- Insulating cover over the joint at the end of a robot's welding torch neck, so that nothing live can be touched there.
- Datum: end face of the neck's 18 mm insulating jacket; forward is toward the arc.
- Forward of it, a live copper core, 15 mm across, stands out by 2 mm.
- Behind it, the jacket is bare for 18 mm; then a dead steel tube of 18 mm begins. The neck is straight for 72 mm.
- In front, at 2 mm, a nozzle insulator 20 mm across is screwed up and can hold this part.
- Heat and spatter from welding at 250 A. Changed by hand, without tools of its own.
- 400 a year, plus spares.

PTFE insulates, stands the heat of the neck, and spatter hardly sticks to it. At this number it is turned from bar.

The bore is 18.3 mm, so the collar slides over jacket and steel tube by hand with 0.15 mm all round. It reaches 32 mm back, which covers the 18 mm of bare jacket and 14 mm of the dead tube.

At the front a lip, 2 mm thick, closes in to 15.3 mm round the copper core. The lip fills the space between the jacket's end and the nozzle insulator, so the insulator keeps the collar in place and no screw is needed. The outside is 24 mm, a wall of 2.85 mm, and stands 2 mm proud of the insulator all round.

The part in CadQuery (millimetres):

```python
"""Neck collar."""

import cadquery as cq

LEAD_IN = 0.5
NECK_D = 18
JACKET_D = 15
COLLAR_LONG = 34

# The neck's bore runs from the low end up to a shoulder at z = 0
collar = (
    cq.Workplane("XY", origin=(0, 0, -COLLAR_LONG + 2))
    .circle(24 / 2)
    .extrude(COLLAR_LONG)
    .faces("<Z")
    .workplane(origin=(0, 0, 0))
    .cboreHole(JACKET_D + 0.3, NECK_D + 0.3, COLLAR_LONG - 2)
)

# All corners are chamfered but the inner corner of the shoulder
result = (
    collar.edges("%CIRCLE")
    .filter(lambda e: abs(e.Center().z) > 0.01 or e.radius() < NECK_D / 2)
    .chamfer(LEAD_IN)
)
```
